- Drives the output wheel of a servo: 34 teeth, module 0.5, 20°, shift -0.4, 11 mm away, at 3.4:1.
- Datum: the output wheel's underside, z up. That wheel's face spans z 0 to 4.2.
- Turns freely on a hardened pin of 1.99 mm.
- Takes 0.75 N m at stall from a wheel 2.5 mm thick on the same axis, at z 4.7 to 7.2. The two must turn as one.
- Another gear ends at z -0.1 and a bush begins at z 7.5.
- Tooth force at stall 276 N; about 170 rpm at full speed; greased.
- Quantity: 100,000 a year.

The ratio gives ten teeth, and 276 N on so small a gear needs hard flanks: 16MnCr5, case-hardened after cutting. A shift of +0.4 matches the wheel's and thickens the tooth roots.

The teeth are hobbed through the full 7.4 mm. On the upper 2.7 mm they are turned down to the pitch circle, 5 mm across, and this stub enters a toothed hole in the driving wheel. Form then carries the torque, and no key or weld is needed. The step left at z 4.7 is the wheel's seat.

The bore is reamed to 2.03 mm before hardening, because the quench moves it and the pressed wheel closes it slightly. It leaves 1.06 mm of steel under the tooth roots. The ends are ground to length, for 0.1 mm of play to each neighbour.

The model, in build123d:

```python
"""Third pinion."""

import math
from build123d import *

LEAD_IN = 0.3
STAGES = [(9, 48, 0.3), (11, 49, 0.3), (9, 36, 0.4), (10, 34, 0.5)]
PRESSURE_ANGLE, SHIFT, TOPPING = 20, 0.4, 0.05  # pinions are shifted out and topped, wheels shifted in
BACKLASH = [0.02, 0.02, 0.02, 0.015]  # off each gear of a stage; its centres may close by 0.04
Z_WHEEL = [24.8, 26.3, 33.3, 28.6]  # undersides, 0.5 clear of what turns beneath
Z_GEARS_TOP = 36
END_PLAY = 0.1
TOOTH_PRESS = 0.02
PINION_1_L = 3.7
Z_PINION_3 = Z_WHEEL[0] + PINION_1_L + END_PLAY
PINION_3_L, STUB_3_L = Z_GEARS_TOP - Z_PINION_3, Z_GEARS_TOP - Z_WHEEL[2]
PINION_3_BORE = 2.03
BORE_CHAMFER = 30
BORE_MOUTH = LEAD_IN * math.tan(math.radians(BORE_CHAMFER))


def turned(corners):
    """A body of revolution about Z, from corners (radius, z)."""
    with BuildPart() as body:
        with BuildSketch(Plane.XZ):
            with BuildLine():
                Polyline(*corners, close=True)
            make_face()
        revolve(axis=Axis.Z)
    return body.part


def polar(radius, angle):
    return radius * math.cos(angle), radius * math.sin(angle)


class Teeth:
    """Involute teeth, the first one centred on +X."""

    def __init__(self, count, module, shift, backlash, topping=0):
        self.count, self.module, self.shift, self.backlash = count, module, shift, backlash
        self.pitch_r = count * module / 2
        self.base_r = self.pitch_r * math.cos(math.radians(PRESSURE_ANGLE))
        self.tip_r = self.pitch_r + (1 + shift - topping) * module
        self.root_r = self.pitch_r - (1.25 - shift) * module
        self.foot_r = max(self.base_r, self.root_r + 0.25 * module)
        self.socket_r = self.root_r + 0.45 * module

    def half(self, radius):
        """Half the angle that a tooth covers at this radius."""
        angle, local = math.radians(PRESSURE_ANGLE), math.acos(min(self.base_r / radius, 1))
        thickness = self.module * (math.pi / 2 + 2 * self.shift * math.tan(angle)) - self.backlash
        return thickness / (2 * self.pitch_r) + math.tan(angle) - angle - math.tan(local) + local

    def outline(self):
        radii = [self.foot_r + (self.tip_r - self.foot_r) * (k / 4) ** 1.5 for k in range(5)]
        step = 2 * math.pi / self.count
        with BuildSketch() as sketch:
            with BuildLine():
                for at in (k * step for k in range(self.count)):
                    rising = [polar(r, at - self.half(r)) for r in radii]
                    falling = [polar(r, at + self.half(r)) for r in reversed(radii)]
                    Spline(*rising)
                    ThreePointArc(rising[-1], polar(self.tip_r, at), falling[0])
                    Spline(*falling)
                    ThreePointArc(falling[-1], polar(self.root_r, at + step / 2), polar(self.foot_r, at + step - self.half(self.foot_r)))
            make_face()
        return sketch.sketch

    def socket(self, radius):
        """Corners of the toothed hole that grips these teeth, topped at this radius."""
        inner, outer = self.socket_r, radius - TOOTH_PRESS / 2
        corners = [(inner, -1), (outer, -1), (outer, 1), (inner, 1)]
        return [polar(r, 2 * math.pi * k / self.count + side * self.half(r)) for k in range(self.count) for r, side in corners]


PINIONS = [Teeth(pinion, module, SHIFT, backlash, TOPPING) for (pinion, _, module), backlash in zip(STAGES, BACKLASH)]


def at(x, z, angle=0, y=0):
    return Location((x, y, z), (0, 0, angle))


teeth = PINIONS[3]
length = PINION_3_L
stub_l = STUB_3_L
stub_on_top = True
bore = PINION_3_BORE

pitch, outside = teeth.pitch_r, teeth.tip_r + 0.1
corners = [(bore / 2, 0), (pitch - LEAD_IN, 0), (pitch, LEAD_IN), (pitch, stub_l), (outside, stub_l), (outside, length - LEAD_IN - 0.1), (teeth.tip_r - LEAD_IN, length)]
corners += [(bore / 2 + BORE_MOUTH, length), (bore / 2, length - LEAD_IN)] if bore else [(0, length)]
with BuildPart() as gear:
    extrude(teeth.outline(), amount=length)
    add(turned([(r, length - z if stub_on_top else z) for r, z in corners]), mode=Mode.INTERSECT)

result = gear.part
```
